The wrist swings ±120° between two fork tips and carries the last drive below it. Datum: the swing axis at mid-width; x right, y back, z up.

The fork's faces are at x = ±23, and it is clear to a radius of 65. On the right is a reducer: body 48, hub 36 with its face at x = 13.5, M4 threads on 27 every 60° from +y, and a 3 mm dowel at z = 13.5 whose hole in the hub only slides. On the left a bearing hub, 40 across, needs a location and four M3 threads at y ±14.3, z ±8.25, with an 8 mm cable bundle through its middle. A fixed 6 mm stop pin, 34 above the axis at mid-swing, reaches x = -18.

From below comes the drive: flange at z = -44, M3 on 49 every 45° but on x, can 37 up to z = -26, brake and encoder 26 up to -11, leads to -1. An M3 x 5 button screw goes into the front at x = -7, z = -37. Peak torque is 33 N m; 1,000 a year.

The drive, the reducer and the cables meet inside a body only 44 mm wide, 1 mm clear of the fork on each side. I cast it in A356 round a core, with a wall of about 5 round the rim, and mill the seats from four sides.

The encoder reaches up under the reducer's hub and takes the place of two of its six screws. The other four, at about 4.3 kN, hold 4 x 4,300 x 0.15 x 0.0135 = 35 N m, barely over the peak of 33. The dowel, pressed into the wrist, stands behind them. A small milled window beside the encoder removes what would be a feather edge.

The stop pin runs in a groove 7 wide and 4.5 deep, 0.5 clear all round, and lands just past the range with 33 / 0.034 = 970 N.

Below, a bore of 37.04 guides the drive's can over 18 mm. On the left, a 40.04 recess 1.5 deep centres the bearing hub.

The part in build123d (millimetres):

```python
"""Wrist."""

import math
from collections import namedtuple
from functools import cache
from build123d import *

SEAM_GAP = 1
RANGE = dict(J1=(-170, 170), J2=(-120, 120), J3=(-120, 151), J4=(-270, 270), J5=(-120, 120), J6=(-360, 360))
DRAFT = 1.5
FORK_IN = 23
FORK_SEAM = 34
WRIST_HALF, WRIST_R, WRIST_NECK, WRIST_FOOT, WRIST_EDGE = FORK_IN - SEAM_GAP, 44.5, 32, 44, 5


def polar(radius, degrees, centre=(0, 0)):
    return centre[0] + radius * math.cos(math.radians(degrees)), centre[1] + radius * math.sin(math.radians(degrees))


def arcs_round(circles):
    """Start, middle and end of each arc of a line drawn taut, anticlockwise, round circles (u, v, radius); a negative radius is a hollow."""
    leaving = [math.degrees(math.atan2(v2 - v1, u2 - u1) - math.acos((r1 - r2) / math.hypot(u2 - u1, v2 - v1)))
               for (u1, v1, r1), (u2, v2, r2) in zip(circles, [*circles[1:], circles[0]])]
    arcs = []
    for (u, v, r), start, end in zip(circles, [leaving[-1], *leaving], leaving):
        sweep = (end - start) % 360 if r > 0 else -((start - end) % 360)
        arcs.append([polar(r, start + sweep * share, (u, v)) for share in (0, 0.5, 1)])
    return arcs


def outline(circles):
    """The face inside that line."""
    arcs = arcs_round(circles)
    with BuildSketch(mode=Mode.PRIVATE) as sketch:
        with BuildLine():
            for arc, following in zip(arcs, [*arcs[1:], arcs[0]]):
                ThreePointArc(*arc)
                Line(arc[2], following[0])
        make_face()
    return sketch.face()


def box_round(u0, u1, v0, v1, r):
    return [(u0 + r, v0 + r, r), (u1 - r, v0 + r, r), (u1 - r, v1 - r, r), (u0 + r, v1 - r, r)]


def bent_bar(radius, width, start, end):
    """A round-ended bar along an arc about the origin."""
    ends = [(*polar(radius + 0.01, turn), width / 2) for turn in (start, end)]
    return [ends[0], (0, 0, radius + width / 2), ends[1], (0, 0, width / 2 - radius)]


def side_view(x, circles):
    return Plane.YZ.offset(x) * outline(circles)


Cut = namedtuple("Cut", "name kind side level spots d depth fine", defaults=[0])  # fine: the pitch of a fine thread
PITCH = {2: 0.4, 2.5: 0.45, 3: 0.5, 4: 0.7, 5: 0.8, 6: 1, 8: 1.25, 10: 1.5}
CLEAR = {2: 2.4, 2.5: 2.9, 3: 3.4, 4: 4.5, 5: 5.5, 6: 6.6, 8: 9, 10: 11}
LEAD_IN = 0.5
TAP_RUNOUT = 2.5
DRILL_POINT = 140


def point(side, level, spot=(0, 0)):
    u, v = spot
    return Vector(*{"X": (level, u, v), "Y": (u, level, v), "Z": (u, v, level)}[side[1]])


def sign(side):
    return int(side[0] + "1")


def on(side, level, spot=(0, 0)):
    """A place on that side with z pointing out of it, and x along the spot's first coordinate."""
    return Plane(point(side, level, spot), point(side, 0, (1, 0)), point(side, sign(side))).location


def circle_of(pcd, count, first=0, centre=(0, 0)):
    return [polar(pcd / 2, first + 360 * k / count, centre) for k in range(count)]


def corners(du, dv, centre=(0, 0)):
    return [(centre[0] + a * du, centre[1] + b * dv) for a, b in ((1, 1), (-1, 1), (-1, -1), (1, -1))]


def faced(name, side, level, u0, u1, v0, v1, stock=4):
    return Cut(name, "face", side, level + sign(side) * stock, box_round(u0, u1, v0, v1, 1), 0, stock)


def drilled(d, depth):
    return [(d / 2, -depth), (0, -depth - d / 2 / math.tan(math.radians(DRILL_POINT / 2)))]


def pitch_of(c):
    return c.fine or PITCH.get(c.d, 0)


def tool_of(c):
    """What one cut takes away."""
    r, core = c.d / 2, c.d - pitch_of(c)
    with BuildPart() as tool:
        if c.kind in ("face", "pocket"):
            plane = Plane(point(c.side, c.level), point(c.side, 0, (1, 0)), point(c.side, -1 if "Y" in c.side else 1))
            extrude(plane * outline(c.spots), amount=c.depth, dir=point(c.side, -sign(c.side)))
        else:
            section = {
                "drill": [(r, 0), *drilled(c.d, c.depth)],
                "ream": [(r, 0), (r, -c.depth), (r - 0.1, -c.depth), *drilled(c.d - 0.2, c.depth + 0.6)],
                "tap": [(r, 0), (r, -c.depth), (core / 2, -c.depth), *drilled(core, c.depth + TAP_RUNOUT * (c.d - core))],
                "seat": [(r + LEAD_IN, 0), (r, -LEAD_IN), (r, -c.depth), (0, -c.depth)],
                "sink": [(r, 0), (0, -r)],
            }.get(c.kind, [(r, 0), (r, -c.depth), (0, -c.depth)])  # "bore" and "spot" have a flat floor
            with BuildSketch(Plane.XZ):
                Polygon(*section[::-1], (0, 0), align=None)
            revolve(axis=Axis.Z)
    return [tool.solid()] if c.kind in ("face", "pocket") else [on(c.side, c.level, s) * tool.solid() for s in c.spots]


def cut(*cuts):
    add([tool for c in cuts for tool in tool_of(c)], mode=Mode.SUBTRACT)


def ring(outside, inside, z0, z1, mode=Mode.ADD):
    with BuildSketch(Plane.XY.offset(z0), mode=Mode.PRIVATE) as sketch:
        Circle(outside / 2)
        if inside:
            Circle(inside / 2, mode=Mode.SUBTRACT)
    extrude(sketch.sketch, amount=z1 - z0, mode=mode)


def block(x0, x1, y0, y1, z0, z1, mode=Mode.ADD):
    add(Solid.make_box(x1 - x0, y1 - y0, z1 - z0, Plane((x0, y0, z0))), mode=mode)


def drafted(x, circles, to, taper=DRAFT, mode=Mode.ADD, both=False):
    """A side view drawn out along x with draft."""
    face = side_view(x, circles)
    extrude(face if to > x else -face, amount=abs(to - x), taper=taper, both=both, mode=mode)


Reducer = namedtuple("Reducer", "size ratio outside flange body length hub cam cam_start cam_end pilot bore ring_pcd ring_m ring_n hub_pcd hub_m hub_n dowel grams")
REDUCER = dict(
    J1=Reducer(25, 50, 110, 17, 94, 36, 85, 61, 2, 14, 90, 0, 102, 4, 12, 77, 4, 12, 4, 2300),
    J2=Reducer(25, 100, 107, 10, 86, 36, 66, 61, 1, 13, 67, 0, 96, 5, 10, 42, 6, 8, 4, 1500),
    J3=Reducer(20, 100, 70, 11, 60, 30, 45, 48, 1, 11, 54, 16, 63, 3, 12, 34, 5, 6, 4, 650),
    J4=Reducer(17, 80, 66, 16, 52, 27, 38, 41, 1, 7.5, 46, 16, 59, 3, 10, 29, 4, 6, 4, 500),
    J5=Reducer(17, 100, 64, 6.5, 48, 21, 36, 41, 5.5, 10.5, 18, 0, 58, 3, 8, 27, 4, 6, 3, 340),
    J6=Reducer(14, 50, 55, 10, 43, 24, 31, 33, 1, 7.5, 38, 5, 49, 3, 8, 25, 3, 6, 3, 330))
R1, R2, R3, R4, R5, R6 = REDUCER.values()
PILOT = 2
DOWEL_LENGTH = {3: 8, 4: 10, 6: 16}
BEARING = {"6808": (40, 52, 7), "6704": (20, 27, 4), "6803": (17, 26, 5), "6800": (10, 19, 5), "688": (8, 16, 5)}  # bore, outside, width
HUB_D, SUPPORT_D, SUPPORT_W = BEARING["6808"]
PIN_FIT, PIN_SLIP = -0.02, 0.02  # holes that dowel pins are pressed and pushed into
Nose = namedtuple("Nose", "bearing front sleeve retainer pcd screw screw_l pitch nut nut_t")  # front: the z of the bearing's front face
NOSE = dict(
    J2=Nose("6803", -5, 20, 44, 35, 3, 10, 1, 28, 5),
    J3=Nose("6800", -2.9, 12, 36, 27, 3, 8, 0.75, 18, 4),
    J4=Nose("6704", -5, 22, 40, 34, 2, 10, 0.75, 27, 3.5),
    J6=Nose("688", -4, 10, 28, 21.5, 2, 10, 0.5, 14, 3))
Cartridge = namedtuple("Cartridge", "watts stator stack end_turns ledge rotor can flange bearing floor bore square brake screw lead block grams")
CARTRIDGE = dict(
    J2=Cartridge(400, 76, 20, 4, 1.5, 47, 82, 8, NOSE["J2"].bearing, -11, 0, 15, 60, 3, 1.5, (14, 10), 1050),
    J4=Cartridge(80, 46, 16, 3, 1, 29, 51, 7, NOSE["J4"].bearing, -10, 17, 19, 38, 2, 1, (11, 8), 240),
    J6=Cartridge(50, 32, 12, 3, 0.5, 20, 37, 19, NOSE["J6"].bearing, -10, 5.5, 7.2, 26, 2, 1, (9, 8), 100))
K2, K4, K6 = CARTRIDGE.values()
OVERRUN = dict(J2=2, J3=2.3, J5=0.5)  # each stop's groove ends so many degrees past the range, before links, covers or plugs meet
J5_STOP_R, J5_STOP_D, J5_GROOVE_PLAY = 34, 6, 0.5  # the stop of J5 is a dowel, pressed flush into the left fork tip
J5_BACK = 34.5


def ring_spots(r, centre=(0, 0)):
    return circle_of(r.ring_pcd, r.ring_n, 22.5 * (r is R5), centre)


def hub_spots(r):
    return circle_of(r.hub_pcd, r.hub_n)


def hub_dowel(r):
    """Where a dowel clocks the next link on the hub, between the second screw and the third."""
    return [polar(r.hub_pcd / 2, 1.5 * 360 / r.hub_n)]


def dowel_fit(pressed):
    """Play and spare depth of a hub dowel's hole. It is pressed into the hub; at J5, whose reducer comes sealed and can't be backed, into the wrist."""
    return (PIN_FIT, 0) if pressed else (PIN_SLIP, 0.5)


def hub_dowel_hole(r, side, level):
    fit, spare = dowel_fit(pressed=r is R5)
    return Cut("HUB DOWEL", "ream", side, level, hub_dowel(r), r.dowel + fit, DOWEL_LENGTH[r.dowel] / 2 + spare)


def link_spots(r, centre=(0, 0)):
    """The flange screws that run on into the link: all but two opposite ones."""
    return [s for k, s in enumerate(ring_spots(r, centre)) if k % (r.ring_n // 2)]


J5_HUB_FACE = J5_BACK - R5.length
J5_HUB_SCREWS, WRIST_HUB_SCREWS, WRIST_WALL = hub_spots(R5)[:4], corners(*polar(16.5, 30)), 4.5  # the J6 encoder lies where two more hub screws would
WRIST_SCREW, WRIST_SCREW_SEAT = [(-7, -37)], 1 - WRIST_NECK
J5_GROOVE_DEPTH = DOWEL_LENGTH[J5_STOP_D] - FORK_SEAM + WRIST_HALF + J5_GROOVE_PLAY
J5_GROOVE_ENDS = [90 - limit + way * (OVERRUN["J5"] - math.degrees(J5_GROOVE_PLAY / J5_STOP_R)) for limit, way in zip(RANGE["J5"][::-1], (-1, 1))]
WRIST_FRONT_CUTS = [Cut("SCREW HEAD", "spot", "-Y", WRIST_SCREW_SEAT - 2.5, WRIST_SCREW, 6.5, 2.5), Cut("SCREW", "tap", "-Y", WRIST_SCREW_SEAT, WRIST_SCREW, 3, 6)]
WRIST_CUTS = [
    faced("RIGHT SIDE", "+X", WRIST_HALF, -48, 48, -50, 48),
    Cut("ROOM FOR THE J5 REDUCER", "bore", "+X", WRIST_HALF, [(0, 0)], R5.body + 1.5, WRIST_HALF - J5_HUB_FACE - PILOT),
    Cut("J5 PILOT", "seat", "+X", J5_HUB_FACE + PILOT, [(0, 0)], R5.hub + 0.04, PILOT),
    Cut("WINDOW BESIDE THE J6 BRAKE", "pocket", "+X", J5_HUB_FACE, box_round(-8, 8, -17, -5, 3.2), 0, 2),
    hub_dowel_hole(R5, "+X", J5_HUB_FACE),
    Cut("J5 HUB SCREWS", "drill", "+X", J5_HUB_FACE, J5_HUB_SCREWS, CLEAR[R5.hub_m], WRIST_WALL + 2),
    faced("LEFT SIDE", "-X", -WRIST_HALF, -48, 48, -50, 48),
    Cut("HUB PILOT", "seat", "-X", -WRIST_HALF, [(0, 0)], HUB_D + 0.04, 1.5),
    Cut("WAYS AND SEATS FOR THE J5 SCREWS", "spot", "-X", -WRIST_HALF, J5_HUB_SCREWS, 7.5, WRIST_HALF + J5_HUB_FACE - WRIST_WALL),
    Cut("HUB SCREWS", "tap", "-X", 1.5 - WRIST_HALF, WRIST_HUB_SCREWS, 3, 8),
    Cut("STOP GROOVE", "pocket", "-X", -WRIST_HALF, bent_bar(J5_STOP_R, J5_STOP_D + 2 * J5_GROOVE_PLAY, *J5_GROOVE_ENDS), 0, J5_GROOVE_DEPTH),
    faced("FOOT", "-Z", -WRIST_FOOT, -25, 25, -36, 36),
    Cut("J6 CARTRIDGE", "seat", "-Z", -WRIST_FOOT, [(0, 0)], K6.can + 0.04, 18.2),
    Cut("J6 SCREWS", "tap", "-Z", -WRIST_FOOT, link_spots(R6), R6.ring_m, 8)]


@cache
def wrist_skin():
    low, r = -WRIST_FOOT - 6, WRIST_EDGE + 2
    with BuildPart() as skin:
        drafted(0, [(0, 0, WRIST_R), (-WRIST_NECK - 14, -40, -14), (r - WRIST_NECK, low, r), (WRIST_NECK - r, low, r), (WRIST_NECK + 14, -40, -14)], WRIST_HALF + 1.5, both=True)
        fillet([e for e in skin.edges() if abs(e.center().X) > WRIST_HALF], WRIST_EDGE)
        drafted(0, box_round(-60, 60, -WRIST_FOOT - 3, 60, 4), 30, both=True, mode=Mode.INTERSECT)
    return skin.solid()


@cache
def wrist_room():
    with BuildPart() as room:
        with BuildSketch(Plane.YZ):
            Circle(WRIST_R - 5)
        extrude(amount=14.2, both=True)
        fillet(room.edges().filter_by(GeomType.CIRCLE), 3)
        block(-20, 20, -50, 50, -50, 13 - WRIST_FOOT, Mode.SUBTRACT)
        with BuildSketch(Plane.YZ.offset(J5_HUB_FACE - WRIST_WALL - 1.5)):  # boss of the J5 hub
            Circle(R5.body / 2 + 5)
        extrude(amount=10, mode=Mode.SUBTRACT)
        ring(K6.can - 4, 0, -WRIST_FOOT - 16, -27.5)
        ring(K6.brake + 3, 0, -WRIST_FOOT, -6.5)
        with BuildSketch(Plane.YZ):
            Circle(12)
        extrude(amount=-36)
    return room.solid()


with BuildPart() as wrist:
    add(wrist_skin())
    add(wrist_room(), mode=Mode.SUBTRACT)
    cut(*WRIST_CUTS, *WRIST_FRONT_CUTS)

result = wrist.part
```
